The front cover of a robot's torso is thin ABS. With its window it weighs about 1.2 kg and is held to the frame at four points. This piece is the upper fixing on the robot's right.

The robot faces -y, its right is -x, and z is height from the floor. The frame ends there in a 2 mm aluminium ear with its front face at y -67. It has a 4.5 mm hole at (-120, 700), and the screw comes from behind. At that height the cover's inside lies at about x -154 at y -67, -151 at y -75 and -146 at y -83.

A screen fills the middle out to x -72. The cover comes off for repairs, so the fixing must bear repeated use, and no screw may show outside. Quantity: 300 a year.

The piece has to join a flat ear to a curved wall about 30 mm further out, with nothing visible outside. So it is bonded to the cover and screwed to the ear from behind.

I print it in nylon powder. Its outer face can then follow the cover's inside exactly, with 0.1 mm for glue, and 300 a year don't justify a mould.

An arm 16 mm high and 16 deep starts at x -112, well clear of the screen, and lies flat against the ear. At the wall it widens to a pad 48 mm high, which spreads the pull over three times the arm's height of thin ABS. A screw cut straight into nylon would wear with every repair, so a 5 mm hole, 10 deep, takes a heat-set M4 insert 8 mm long, in line with the ear's hole.

The part in build123d (millimetres):

```python
"""Right block."""

import functools
import math
from bisect import bisect
from itertools import accumulate
from build123d import *

INSERT_L = 8
RING = 32  # points round each section of a sculpted cover
TORSO_ROWS = [(246, 173, 141, 141, 2.9, 2.9), (272, 184, 151, 151, 2.9, 2.9), (330, 185, 153, 153, 2.9, 2.9), (440, 184, 151, 151, 2.9, 2.9),
              (540, 179, 146, 146, 2.9, 2.9), (650, 172, 140, 140, 2.9, 2.9), (750, 165, 133, 133, 2.9, 2.9), (805, 160, 128, 128, 2.9, 2.9),
              (857, 144, 114, 114, 2.8, 2.8), (882, 126, 98, 98, 2.7, 2.7), (894, 102, 78, 78, 2.5, 2.5), (898, 74, 52, 52, 2.4, 2.4)]
TORSO_WALL = 3
BOND = 0.1
SCOOP, TORSO_DRAFT = [(163, 835), (164, 650), (185, 455)], 3  # the hollow behind each arm; draft at the side seams
DISH = [(157, 818), (155, 790), (161, 741)]  # the arched recess round each shoulder
UPRIGHT = (85, 55)
PROFILE = 20
FRAME_Y = UPRIGHT[1] + PROFILE / 2
SHEET = 2
EAR_X = 120
RIB_HIGH_Z = 700
RIB_H = 16
UP = (0, 0, 1)
BACK = (0, 1, 0)
LEFT = (1, 0, 0)
UNDER = (Align.CENTER, Align.CENTER, Align.MAX)


def sin(degrees):
    return math.sin(math.radians(degrees))


def cos(degrees):
    return math.cos(math.radians(degrees))


def tan(degrees):
    return math.tan(math.radians(degrees))


def front_plane(y):
    """A sketch plane at y that faces forward: its x is x, its y is z."""
    return Plane.XZ.offset(-y)


def holes(plane, points, d, depth):
    """Round holes from the plane, against its normal."""
    with Locations(plane), Locations(*points):
        Cylinder(d / 2, depth, align=UNDER, mode=Mode.SUBTRACT)


def outline(wide, up, down, n, m):
    """RING points at even steps round a full oval, from its lowest point: n and m are 2 for an ellipse, more for a squarer one."""
    turns = [math.tau * k / 1440 for k in range(1441)]
    fine = [(wide * math.copysign(abs(math.sin(t)) ** (2 / n), math.sin(t)),
             -(down if math.cos(t) > 0 else up) * math.copysign(abs(math.cos(t)) ** (2 / m), math.cos(t))) for t in turns]
    run = [0, *accumulate(math.dist(a, b) for a, b in zip(fine, fine[1:]))]
    spots = [(bisect(run, s := run[-1] * k / RING) - 1, s) for k in range(RING)]
    return [tuple(a + (b - a) * (s - run[i]) / (run[i + 1] - run[i]) for a, b in zip(fine[i], fine[i + 1])) for i, s in spots]


def faired(rows, count):
    """Rows at even steps, on curves that pass through the given ones and never overshoot them."""
    steps = [math.hypot(b[0] - a[0], max(abs(v - u) for u, v in zip(a[1:4], b[1:4]))) for a, b in zip(rows, rows[1:])]
    rates = [[(v - u) / h for u, v in zip(a, b)] for a, b, h in zip(rows, rows[1:], steps)]
    slopes = [rates[0], *([2 * p * q / (p + q) if p * q > 0 else 0 for p, q in zip(a, b)] for a, b in zip(rates, rates[1:])), rates[-1]]
    out = []
    for i in range(count):
        s, k = i * sum(steps) / (count - 1), 0
        while k < len(steps) - 1 and s > steps[k]:
            s, k = s - steps[k], k + 1
        t, h = s / steps[k], steps[k]
        out.append([(1 + 2 * t) * (1 - t) ** 2 * a + t * (1 - t) ** 2 * h * p + t * t * (3 - 2 * t) * b + t * t * (t - 1) * h * q
                    for a, b, p, q in zip(rows[k], rows[k + 1], slopes[k], slopes[k + 1])])
    return out


def skin(rows, at, inset=0.0, count=30, draft=0):
    """A smooth solid through rows (place along the plane's normal, half width, up, down, n, m), or the same a wall's thickness further in."""
    rows = [r for r in faired(rows, count) if min(r[1], (r[2] + r[3]) / 2) > 3 * inset]
    net = [[Vector(u * (1 + v * tan(draft) / r[1]), v, r[0]) for u, v in outline(*r[1:])] for r in rows]
    sections = []
    for i, ring in enumerate(net):
        before, after = net[max(i - 1, 0)], net[min(i + 1, len(net) - 1)]
        points = [p - (ring[(j + 1) % RING] - ring[j - 1]).cross(after[j] - before[j]).normalized() * inset for j, p in enumerate(ring)]
        if i in (0, len(net) - 1):
            points = [Vector(p.X, p.Y, sum(q.Z for q in points) / RING) for p in points]
        sections.append(Wire([Edge.make_spline([at.from_local_coords(p) for p in points], periodic=True, parameters=list(range(RING + 1)))]))
    return Solid.make_loft(sections)


@functools.cache
def torso_body(inset=0):
    """The torso, with scoops and recesses as its front half has them; the back half is the same, turned round."""
    with BuildPart() as body:
        add(skin(TORSO_ROWS, Plane.XY, inset, count=44, draft=TORSO_DRAFT))
        for arc in (Edge.make_three_point_arc(*SCOOP), Edge.make_three_point_arc(*DISH)):
            x, z, _ = arc.arc_center
            for s in (-1, 1):
                with Locations(Plane((s * x, 0, z), UP, (s * sin(TORSO_DRAFT), cos(TORSO_DRAFT), 0))):
                    Cylinder(arc.radius + inset, 900, mode=Mode.SUBTRACT)
    return body.part


@functools.cache
def make_left_block():
    inside, back = torso_body(TORSO_WALL + BOND), -FRAME_Y - SHEET
    with BuildPart() as block:
        with BuildSketch(front_plane(back)):
            with Locations((EAR_X + 22, RIB_HIGH_Z)):
                Rectangle(60, RIB_H)
            with Locations((EAR_X + 42, RIB_HIGH_Z)):
                Rectangle(40, 3 * RIB_H)
        extrude(amount=16)
        add(inside, mode=Mode.INTERSECT)
        holes(Plane((EAR_X, back, RIB_HIGH_Z), LEFT, BACK), [(0, 0)], 5, INSERT_L + 2)
    return block.part


with BuildPart() as block:
    add(make_left_block())
    mirror(about=Plane.YZ, mode=Mode.REPLACE)

result = block.part
```
